Inner half of a toy car's gearbox housing; it also holds the motor. Datum: wheel axis on the bracket's face, X forward, Z outward.

- Bracket: 3 mm thick, hole 5.8 on the axis, M2.5 bolts at X -7.6, Y ±8.75; cut away to a radius of 11.8 about the motor's axis.
- Cover: seam at Z 7, X -10.5 to 32, Y ±11.25, corners 2; its pegs, 1.6 x 2, at X 5.25, Y ±9.3; tapping screws 2.2 at X 28.7, Y ±7.95, down to Z 2.
- Axle pin 2.5, turning at 150 rpm, from Z -1.5; its first gear starts at Z 4.4. Side load 22 N at rest, much less when driving.
- Fixed pin 2 at X 10.5, from Z 1; gear from Z 2.6.
- Motor at X 20.5, front on Z 0, body inward: 20.1 round, 15.1 over flats (Y), boss 6.1, pinion 6.3.
- Motor strap: inside 17.7 across Y, windows 4.4 wide from Z -5.8 to -8.9.
- 6,000 a year; simple mould.

I mould it in ABS as a cup with 1.2 mm walls, a 1.3 mm floor and 1 degree of draft.

The spigot does two jobs. It is 5.5 mm across and 2.8 long, locates the housing in the bracket, and holds the axle's inner bearing. The 2.7 mm bore gives about 5.5 mm of bearing length, so 22 N means 22 / (2.5 x 5.5) = 1.6 MPa on average, which plain ABS stands at rest; when the pin turns, the load is much smaller. The bosses round both pins end 0.1 mm under the gears and carry them.

On the other side a socket 10 mm deep holds the motor with 0.3 mm of play at its mouth and 0.1 at its bottom. A 6.6 mm hole in the floor passes boss and pinion, so the motor goes in with its pinion already on.

The strap needs two lugs, 1.1 mm proud, and their catching faces are undercuts. Instead of slides, blades of the core reach through windows in the floor to form them.

CAD program (FreeCAD, mm):

```python
"""Gearbox base."""

import math

import FreeCAD as App
import Part
from FreeCAD import Vector

SIDES = (-1, 1)  # toward -Y and +Y
DRAFT = 1
M25_CLOSE = 2.7
BOX_REAR, BOX_FRONT, BOX_H, BOX_T = -10.5, 32, 22.5, 14
BOX_HALF = BOX_T / 2
BOX_WALL, BOX_FLOOR, BOX_R = 1.2, 1.3, 2
BOLTS = [(-7.6, s * 8.75) for s in SIDES]
CASE_SCREWS = [(28.7, s * 7.95) for s in SIDES]
PEGS = [(5.25, s * 9.3) for s in SIDES]
PEG_D, PEG_L = 1.6, 2
SPIGOT_D, SPIGOT_L = 5.5, 2.8  # locates the gearbox in its bracket and holds the axle's inner bearing
PILOT_D = 1.7
PIN_D = 2
IDLER_PIN_Z = 1
PIN_BOSS_D, PIN_PLAY = 4.4, 0.1  # the idler pin slips into its seats
OUTPUT_PIN_D = 2.5
OUTPUT_PIN_Z = -1.5
RUN = 0.2  # running play of moulded bores
MODULE = 0.5
STAGES = [(10, 30), (14, 28), (12, 30), (10, 32)]
IDLER_X = MODULE * sum(STAGES[3]) / 2
MOTOR_X = IDLER_X + MODULE * sum(STAGES[0]) / 2
END_PLAY = 0.1
FIRST_Z = 2.6
SECOND_Z = 4.4
CAN_D = 20.1
CAN_FLATS = 15.1
MOTOR_BOSS_D = 6.1
SOCKET_L, SOCKET_D, SOCKET_FLATS = 10, 22.6, 17.6
LUG_W, LUG_OUT, LUG_Z, LUG_L = 4, 1.1, -6, 2.5


def flatted_round(diameter, flats, z=0, x=0):
    """The section of the motor, and of its socket."""
    r, y = diameter / 2, flats / 2
    dx = math.sqrt(r**2 - y**2)
    a, b = Vector(x + dx, -y, z), Vector(x + dx, y, z)
    c, d = Vector(x - dx, y, z), Vector(x - dx, -y, z)
    return Part.Wire([
        Part.Arc(a, Vector(x + r, 0, z), b).toShape(),
        Part.makeLine(b, c),
        Part.Arc(c, Vector(x - r, 0, z), d).toShape(),
        Part.makeLine(d, a),
    ])


def motor_room(diameter, flats, length, taper):
    """A flatted round from the socket's mouth upward, narrowing by the taper."""
    inset = length * math.tan(math.radians(taper))
    r, y = diameter / 2, flats / 2
    bottom, top = -SOCKET_L, length - SOCKET_L
    cone = Part.makeCone(r, r - inset, length, Vector(MOTOR_X, 0, bottom))
    cone.rotate(Vector(MOTOR_X, 0, 0), Vector(0, 0, 1), 90)  # seam toward a flat
    x = MOTOR_X - r - 0.5
    section = Part.makePolygon([
        Vector(x, -y, bottom),
        Vector(x, y, bottom),
        Vector(x, y - inset, top),
        Vector(x, inset - y, top),
        Vector(x, -y, bottom),
    ])
    return cone.common(Part.Face(section).extrude(Vector(diameter + 1, 0, 0)))


def box_outline(inset=0, z=BOX_HALF):
    """The gearbox at its seam, or further in at another height."""
    r = BOX_R - inset
    rear, front = BOX_REAR + inset + r, BOX_FRONT - inset - r
    y = BOX_H / 2 - inset - r
    corners = [(front, y, 0), (rear, y, 90), (rear, -y, 180), (front, -y, 270)]
    arcs = [Part.makeCircle(r, Vector(cx, cy, z), Vector(0, 0, 1), a, a + 90) for cx, cy, a in corners]
    edges = []
    for arc, following in zip(arcs, arcs[1:] + arcs[:1]):
        edges += [arc, Part.makeLine(arc.Vertexes[-1].Point, following.Vertexes[0].Point)]
    return Part.Wire(edges)


def drafted_box(inset, depth):
    """The gearbox's outline, taken down from the seam with draft."""
    narrowing = depth * math.tan(math.radians(DRAFT))
    return Part.makeLoft([box_outline(inset), box_outline(inset + narrowing, BOX_HALF - depth)], True, True)


def gearbox_shell(screw_boss_r):
    """What both halves share: a cup with its floor on Z = 0, and columns for bolts, screws and pegs."""
    shell = drafted_box(0, BOX_HALF)
    shell = shell.makeChamfer(0.4, [e for e in shell.Edges if e.CenterOfMass.z < 0.01])
    room = drafted_box(BOX_WALL, BOX_HALF - BOX_FLOOR)
    room = room.makeFillet(0.4, [e for e in room.Edges if e.CenterOfMass.z < BOX_FLOOR + 0.01])
    columns = []
    for places, radius in ((BOLTS, 2.25), (CASE_SCREWS, screw_boss_r), (PEGS, 1.85)):
        for x, y in places:
            column = Part.makeCone(radius + 0.1, radius, BOX_HALF, Vector(x, y, 0))
            column.rotate(Vector(x, y, 0), Vector(0, 0, 1), math.copysign(90, y))  # seam inside the wall
            columns.append(column)
    shell = shell.cut(room.cut(columns))
    holes = [Part.makeCone(M25_CLOSE / 2, M25_CLOSE / 2 + 0.07, BOX_HALF, Vector(x, y, 0)) for x, y in BOLTS]
    return shell.cut(holes).removeSplitter()


def lug_windows():
    """The way of the steel that forms the catching faces of the strap's lugs."""
    width = LUG_OUT + 0.1
    return [
        Part.makeBox(
            LUG_W, width, BOX_FLOOR + 0.5 - LUG_Z,
            Vector(MOTOR_X - LUG_W / 2, s * (SOCKET_FLATS + LUG_OUT - 0.1) / 2 - width / 2, LUG_Z),
        )
        for s in SIDES
    ]


lug_in = SOCKET_FLATS / 2
base = gearbox_shell(2.7)
base = base.fuse(Part.makeCone(SPIGOT_D / 2 - 0.1, SPIGOT_D / 2, SPIGOT_L, Vector(0, 0, -SPIGOT_L)))
bearing = (0, OUTPUT_PIN_D + RUN, OUTPUT_PIN_Z - 2 * END_PLAY, SECOND_Z)
seat = (IDLER_X, PIN_D + PIN_PLAY, IDLER_PIN_Z, FIRST_Z)
for x, bore, floor, top in (bearing, seat):  # their bosses also carry the gears
    base = base.fuse(Part.makeCone(PIN_BOSS_D / 2 + 0.1, PIN_BOSS_D / 2, top - END_PLAY, Vector(x, 0, 0)))
    base = base.cut(Part.makeCone(bore / 2, bore / 2 + (top - floor) / 100, top - floor, Vector(x, 0, floor)))
    base = base.cut(Part.makeCone(bore / 2 - 0.1, bore / 2 + 0.25, 0.35, Vector(x, 0, top - END_PLAY - 0.35)))

narrowing = SOCKET_L * math.tan(math.radians(DRAFT / 2))
socket = Part.makeLoft([
    flatted_round(SOCKET_D, SOCKET_FLATS, 0, MOTOR_X),
    flatted_round(SOCKET_D - 2 * narrowing, SOCKET_FLATS - 2 * narrowing, -SOCKET_L, MOTOR_X),
], True, True)
base = base.fuse(socket).removeSplitter()

# lugs for the strap, with a ramp toward the motor's end
lug_profile = [
    (lug_in - 0.3, LUG_Z),
    (lug_in - 0.3, LUG_Z - LUG_L),
    (lug_in, LUG_Z - LUG_L),
    (lug_in + LUG_OUT, LUG_Z - 0.7),
    (lug_in + LUG_OUT, LUG_Z),
]
for s in SIDES:
    points = [Vector(MOTOR_X - LUG_W / 2, s * y, z) for y, z in lug_profile]
    lug = Part.Face(Part.makePolygon(points + points[:1])).extrude(Vector(LUG_W, 0, 0))
    base = base.fuse(lug)
base = base.removeSplitter()

base = base.cut(motor_room(CAN_D + 0.3, CAN_FLATS + 0.3, SOCKET_L, DRAFT / 2))
base = base.cut(motor_room(CAN_D + 0.9, CAN_FLATS + 0.9, 0.6, 30))
base = base.cut(lug_windows())
base = base.cut(Part.makeCylinder(MOTOR_BOSS_D / 2 + 0.25, BOX_FLOOR, Vector(MOTOR_X, 0, 0)))  # the pinion passes too
for x, y in CASE_SCREWS:
    base = base.cut(Part.makeCone(PILOT_D / 2 - 0.03, PILOT_D / 2 + 0.03, BOX_HALF - 1, Vector(x, y, 1)))
    base = base.cut(Part.makeCone(PILOT_D / 2 - 0.1, PILOT_D / 2 + 0.3, 0.4, Vector(x, y, BOX_HALF - 0.4)))
for x, y in PEGS:
    base = base.cut(Part.makeCylinder((PEG_D + 0.15) / 2, PEG_L + 1, Vector(x, y, BOX_HALF - PEG_L - 1)))

result = base.removeSplitter()
Part.show(result)
```
